A motor that turns at up to 1,500 rpm in either direction has to blow air over its housing to carry off 350 W. The fan sits on the shaft's rear end, 19.96 mm across with a flat 8.45 mm from the axis, between a 24 mm shoulder and a retaining ring 20.2 mm behind it. Fixed parts of the motor come within 3.5 mm in front of that shoulder. A guard surrounds the fan at 87.5 mm radius, narrows from 27 mm behind the shoulder, and has its inlet grille 51 mm behind it. Air may be at 40 °C and damp. Yearly need: 20,000.

Nine straight radial blades move the same air whichever way the motor runs; curved ones would favour one direction. They stand on a flat disc of 152 mm, which leaves 11.5 mm to the guard for air to turn forward. The blades rise 30.5 mm from the disc and end 18 mm short of the grille. Near the hub they are cut down, which opens the inlet.

I mould it in polypropylene, which doesn't mind damp and is cheap at this volume. The disc is 2.5 mm thick and the blades 2.3 mm at the root, so they cool evenly, and everything draws off one way: the blades taper by 0.6° and the bore opens by 0.55°.

The hub is 20 mm long, 0.2 less than the space between shoulder and ring, so the ring always snaps in. Its bore starts at 20 mm, with a flat at 8.5 mm that drives the fan without a key.

The part in CadQuery (millimetres):

```python
"""Fan. A back disc with straight blades, on a hub with a flat. It looks along +z from the shaft's shoulder."""

import math

import cadquery as cq

FAN_SEAT_D = 20
FAN_FLAT = 8.5
FAN_HUB_L = 20
FAN_R, FAN_WALL, FAN_BLADES, FAN_BLADE_H = 76, 2.5, 9, 33


def section(*corners):
    """Half a section through the axis, with corners (r, z), revolved about the axis."""
    return cq.Workplane("XZ").polyline(corners).close().revolve(360, (0, 0, 0), (0, 1, 0))


hub_r = FAN_SEAT_D / 2 + 2.8

# The outline of the blades, with its rounded corners from the inside out
envelope = (
    section((0, 0), (FAN_R - 1, 0), (FAN_R - 1.5, FAN_BLADE_H - 8), (FAN_R - 7, FAN_BLADE_H), (40, FAN_BLADE_H),
            (hub_r + 6, FAN_HUB_L - 2), (0, FAN_HUB_L - 2))
    .edges(cq.selectors.RadiusNthSelector(-4)).fillet(8)
    .edges(cq.selectors.RadiusNthSelector(-3)).fillet(4)
    .edges(cq.selectors.RadiusNthSelector(-2)).fillet(4)
)

# One drafted blade, drawn 1 mm too tall and trimmed to the outline
blade = (
    cq.Workplane("XY")
    .center((hub_r - 2 + FAN_R) / 2, 0)
    .rect(FAN_R - hub_r + 2, FAN_WALL - 0.2)
    .extrude(FAN_BLADE_H + 1, taper=0.6)
    .intersect(envelope)
)

# Back disc and hub
fan = (
    section((0, 0), (FAN_R, 0), (FAN_R, FAN_WALL), (hub_r, FAN_WALL), (hub_r - 0.25, FAN_HUB_L), (0, FAN_HUB_L))
    .edges(cq.selectors.RadiusNthSelector(1)).fillet(1)
)
for i in range(FAN_BLADES):
    fan = fan.union(blade.rotate((0, 0, 0), (0, 0, 1), i * 360 / FAN_BLADES))

# The seat with its flat widens towards the top
seat_r = FAN_SEAT_D / 2
draft = FAN_HUB_L * math.tan(math.radians(0.55))
top_r, top_flat = seat_r + draft, FAN_FLAT + draft
flat_y = math.sqrt(seat_r**2 - FAN_FLAT**2)
top_y = math.sqrt(top_r**2 - top_flat**2)
seat = (
    cq.Workplane("XY")
    .moveTo(-FAN_FLAT, -flat_y).threePointArc((seat_r, 0), (-FAN_FLAT, flat_y)).close()
    .workplane(offset=FAN_HUB_L)
    .moveTo(-top_flat, -top_y).threePointArc((top_r, 0), (-top_flat, top_y)).close()
    .loft(ruled=True)
)

result = fan.cut(seat)
```
